This housing holds a joint drive in line with its link in a prosthetic arm. From the output face it takes a nut with a 62 × 0.5 mm thread, a gear stack of 61 mm (4.5 to 21.3 mm), a friction ring of 50 mm (to 33.9), a rotor bearing of 15 mm (from 34.7), a stator of 50 mm (42.5 to 50.5), and an end bell of 52 mm (from 55.1); it ends at 65.8 mm. Its back stands 11 mm deep in a 60 mm socket, held 5.5 mm from the end by six M3 screws, 60 degrees apart, and four 4 mm dowels midway between screws. The front must pass a 65.4 mm hole. The joint gives 60 N m at peak, felt by a 7 × 10 mm strain gauge on the housing, whose lead ends inside the back; the arm, stretched out in line with it, bends it with up to about 68 N m. Twenty are needed a year.

Every seat must share one axis, so the piece is turned from 7075 bar, with the bore stepping through the seats in the order of the stack.

Outside it has three diameters. The front is 65 mm, for the nut's thread and the gear stack. The waist is 54.5 mm, which leaves 2.2 mm round the stator. The gauge's flat, 26.9 mm from the axis, leaves 1.9 mm, where 60 N m gives 60,000 / (2π × 26² × 1.9), about 7 MPa: enough strain to measure. A 3.2 mm groove takes its lead under the socket's wall and in at the back.

The spigot is 59.94 mm across and 11.5 mm long. Its 4 mm wall carries the M3 threads. The dowels take the torque, 60 / (4 × 0.03) = 500 N each, and the arm's bending as well. Their holes are reamed through socket and spigot together, so that all four bear; the two pieces then stay a pair.

The part in FreeCAD (millimetres):

```python
"""Inline housing."""

import math
import FreeCAD as App
import Part
from FreeCAD import Vector

SEAT = 0.006  # a bearing ring over its seat, M6
BOND = 0.04  # a shaft under its hole, for retaining compound
SLIP = 0.06  # a spigot under its socket
LEAD = 0.3  # lead-in chamfers
FLOAT = 0.2  # end float of discs, rollers and links

# Arm drive
od, waist, tail, nut, nut_w, main = 65, 54.5, 60, 62, 4, (50, 61, 5)
discs, cam, journal = 2, (12, 18, 4), (10, 15, 4)
clutch_w, plate, carrier, roller_w, ring_seat, wall = 6, 2, 2.8, 5, 50, 4
stator, stack, coils = 50, 8, 4
back, plug_room = 52, 5.5

DRIVE_BOARD = 1  # thickness of the controllers
SENSOR_ROOM = 3  # between end bell and controller
LIP = 0.8  # shoulder behind a bearing

mouth = 0.5
z_main = mouth + nut_w
z_ring = z_main + main[2]
z_web = z_ring + 1
z_discs = [z_web + FLOAT + k * (cam[2] + 2 * FLOAT) for k in range(discs)]
z_plate = z_discs[-1] + cam[2] + FLOAT
z_carrier = z_plate + clutch_w + 2 * FLOAT
z_rollers = z_carrier + carrier + FLOAT
z_wall = z_rollers + roller_w + FLOAT
z_stack = z_wall + wall + 0.6 + coils
z_bell = z_stack + stack + coils + 0.6
z_board = z_bell + 1.2 + SENSOR_ROOM
length = z_board + DRIVE_BOARD + plug_room

NOSE = z_plate + plate + 1.5  # length of a large drive's gear end
TAIL_L, TAIL_SCREW_AT, TAIL_SCREWS = 11.5, 5.5, (30, 90, 150, 210, 270, 330)  # spigot at the back of a drive in line with its link
TAIL_DOWELS = (60, 120, 240, 300)
TAIL_DOWEL = (4, 8)
GAUGE_FLAT = 26.9
GAUGE_Z = 44
GAUGE_GROOVE = 3.2


def polar(r, angle):
    return r * math.cos(math.radians(angle)), r * math.sin(math.radians(angle))


def turned(*steps):
    """Half section of a turned piece through (diameter, z), or (diameter, z, chamfer)."""
    corners, points = [Vector(s[0] / 2, 0, s[1]) for s in steps], []
    for k, (corner, step) in enumerate(zip(corners, steps)):
        if len(step) > 2:
            for j in (k - 1, (k + 1) % len(steps)):
                along = corners[j] - corner
                along.normalize()
                points.append(corner + along * step[2])
        else:
            points.append(corner)
    return Part.Face(Part.makePolygon(points + [points[0]]))


def drill(at, out, dia, depth):
    return Part.makeCylinder(dia / 2, depth, at, out * -1)


def housing_bore():
    """The inside of a drive housing from its back to its mouth: end bell, stator, rotor bearing, friction ring, gear stack, nut."""
    relief, seat = z_main - 1.2, journal[1] - SEAT
    return [(back, length, LEAD), (back, z_bell), (stator + BOND, z_bell), (stator + BOND, z_stack), (stator - 2, z_stack),
            (stator - 2, z_wall + wall), (seat, z_wall + wall, LEAD), (seat, z_wall + LIP), (journal[1] - 1.2, z_wall + LIP),
            (journal[1] - 1.2, z_wall), (ring_seat, z_wall), (ring_seat, z_plate + plate, LEAD), (main[1], z_plate + plate),
            (main[1], z_main + 0.3), (nut + 0.2, z_main + 0.3), (nut + 0.2, relief), (nut, relief), (nut, mouth)]


def make_inline_housing():
    """Shoulder flexion and humeral rotation: held by the spigot at its back."""
    start, spigot = length - TAIL_L, tail - SLIP
    section = turned((od, mouth, 0.5), (od, NOSE), (waist, NOSE),
                     (waist, start), (spigot, start), (spigot, length, 0.5), *housing_bore())
    housing = section.revolve(Vector(0, 0, 0), Vector(0, 0, 1), 360)

    for angles, dia in ((TAIL_SCREWS, 3), (TAIL_DOWELS, TAIL_DOWEL[0])):
        for angle in angles:
            at = Vector(*polar(tail / 2, angle), length - TAIL_SCREW_AT)
            housing = housing.cut(drill(at, Vector(*polar(1, angle), 0), dia, 4.5))

    half = GAUGE_GROOVE / 2  # a flat for the gauges; their lead runs under the socket's wall and in at the back
    flat = Part.makeBox(5, 14, 16, Vector(GAUGE_FLAT, -7, GAUGE_Z - 7))
    groove = Part.makeBox(5, GAUGE_GROOVE, length - GAUGE_Z, Vector(GAUGE_FLAT, -half, GAUGE_Z))
    entry = Part.makeBox(5, GAUGE_GROOVE, 10, Vector(back / 2 - 1, -half, length - 5))
    entry = entry.makeFillet(half - 0.05, [e for e in entry.Edges if e.BoundBox.XLength > 4])
    for tool in (flat, groove, entry):
        housing = housing.cut(tool).removeSplitter()
    return housing


result = make_inline_housing()
Part.show(result)
```
